A removable handle plugs into the drive sleeve of a cabinet switch by a flat steel tang. Something inside the sleeve must hold it home, so that it doesn't slide out when let go, yet release it to a pull of about 12 N.

Distances run along the axis from the sleeve's middle, positive toward the handle. The sleeve's bore is 23 mm. Flutes are pressed into it from both ends around the finished catch, and leave about 5 mm of round bore, from -3.7 to 1.2 mm. On the handle's side there are four flutes of 6.75 mm radius, centred 14 mm from the axis at 45 degrees to the tang. They are at full depth from 7.5 mm on.

The tang is 21 mm wide and 6 mm thick, and lies from 13.5 to 28.5 mm. One wide face has a drilled dimple at 24 mm, 4 mm across with a 118 degree point. The shaft's tip reaches -13.5 mm.

We need 50,000 a year, for use at up to 40 °C.

The sleeve closes around this part, so it needs no fastener. I injection mould it in one piece, with a springy jaw, in glass-filled PBT. PBT takes up little water, so the jaw's force stays steady.

The base is a 22.7 mm disc, 4.7 mm long, shut in between the two sets of flutes. Two ears reach forward from it. They are 6.5 mm wide at the root, and the flutes pressed beside them leave 6.3 mm, so the ears are gripped and the catch can't turn or tip. They end at 12 mm, 1.5 mm short of the tang.

The jaw runs beside the tang with a gap of 0.3 mm at the tang's end, which the mould's draft narrows to 0.2 mm at the barb. It is 7.5 mm wide and 2 mm thick, and a cone-shaped barb near its end drops into the dimple. To let go, the barb must rise 1.05 mm. With 22.9 mm of free length that takes 3 x 9,000 x 5 x 1.05 / 22.9³ = 12 N sideways, and with friction about the same pull. The jaw sees about 55 MPa.

A window through the base lets a core form the back of the barb.

The model, in OpenSCAD:

```openscad
// Handle catch. Its base is shut in between the two sets of flutes, and its ears keep it from turning and tipping. Its jaw lies beside the tang, with a barb in the dimple.

$fn = 96;

DRAFT = 0.6;
SLOPE = tan(DRAFT);
PLAY = 0.15;  // a side, at seats
RUN = 0.3;  // at running fits
WALL = 2.5;
WEB = 3;  // thickness of the base inside its rim
LEAD_IN = 0.5;
SLEEVE_D = 27;
SLEEVE_WALL = 2;
SLEEVE_BORE = SLEEVE_D - 2 * SLEEVE_WALL;
BASE_BACK = -3.6;
BASE_FRONT = 1.1;
// the flutes are pressed onto two ears, which end short of the tang
EAR_W = 6.5;
EAR_T = 2;
EAR_AT = 9.3;
EAR_END = 12;
JAW_W = 7.5;
JAW_T = 2;
JAW_END = 27.5;
JAW_GAP = 0.5;
BARB_AT = 24;
DIMPLE_D = 4;
DRILL_POINT = 118;
DIMPLE_H = DIMPLE_D / 2 / tan(DRILL_POINT / 2);
TANG_T = 6;
eps = 0.01;

// A centred rectangle drawn up from z0 to z1, narrowing by the mould's draft.
// Its root reaches eps below z0.
module drafted(size, z0, z1) {
    length = z1 - z0 + eps;
    root = [for (s = size) s + 2 * SLOPE * eps];
    translate([0, 0, z0 - eps])
        linear_extrude(height = length, scale = [for (s = root) 1 - 2 * SLOPE * length / s])
            square(root, center = true);
}

// A round that is d across at z0 and narrows toward z1.
module pin(d, z0, z1) {
    length = z1 - z0;
    translate([0, 0, z0])
        cylinder(h = length, r1 = d / 2, r2 = d / 2 - SLOPE * length);
}

// The drill's point in one face of the tang; with its tip cut short, it is the catch's barb.
module dimple(short = 0) {
    high = DIMPLE_H + JAW_GAP;
    spread = DIMPLE_D / 2 / DIMPLE_H;
    translate([0, 0, TANG_T / 2 - DIMPLE_H + short])
        cylinder(h = high - short, r1 = spread * short, r2 = spread * high);
}

// The room through the catch's base and along its jaw, for the core that forms the barb's back.
module catch_window() {
    drafted([JAW_W + 1, TANG_T + 2 * JAW_GAP], BASE_BACK, BARB_AT + eps);
}

module jaw() {
    depth = TANG_T / 2 + JAW_GAP + JAW_T;
    translate([0, depth / 2, 0])
        drafted([JAW_W, depth], BASE_FRONT, JAW_END);
}

module ears() {
    for (side = [-1, 1])
        translate([side * EAR_AT, 0, 0])
            drafted([EAR_T, EAR_W], BASE_FRONT, EAR_END);
}

// The chamfer along the inner edge of the jaw's end.
module lead_in() {
    edge_y = TANG_T / 2 + JAW_GAP - SLOPE * (2 * BARB_AT - JAW_END - BASE_BACK);
    on_end = [edge_y + LEAD_IN, JAW_END];
    on_face = [edge_y - LEAD_IN * sin(DRAFT), JAW_END - LEAD_IN * cos(DRAFT)];
    past = 0.1 * (on_end - on_face);
    high = on_end + past;
    low = on_face - past;
    rotate([90, 0, 90])
        linear_extrude(height = JAW_W + 2, center = true)
            polygon([low, high, [low[0], high[1]]]);
}

union() {
    difference() {
        union() {
            pin(SLEEVE_BORE - RUN, BASE_BACK, BASE_FRONT);
            jaw();
            ears();
        }
        pin(SLEEVE_BORE - 2 * WALL + 2 * SLOPE * eps, BASE_BACK - eps, BASE_FRONT - WEB);
        catch_window();
        translate([0, 0, 2 * BARB_AT])
            mirror([0, 0, 1])
                catch_window();
        lead_in();
    }
    translate([0, 0, BARB_AT])
        rotate([-90, 0, 0])
            dimple(PLAY);
}
```
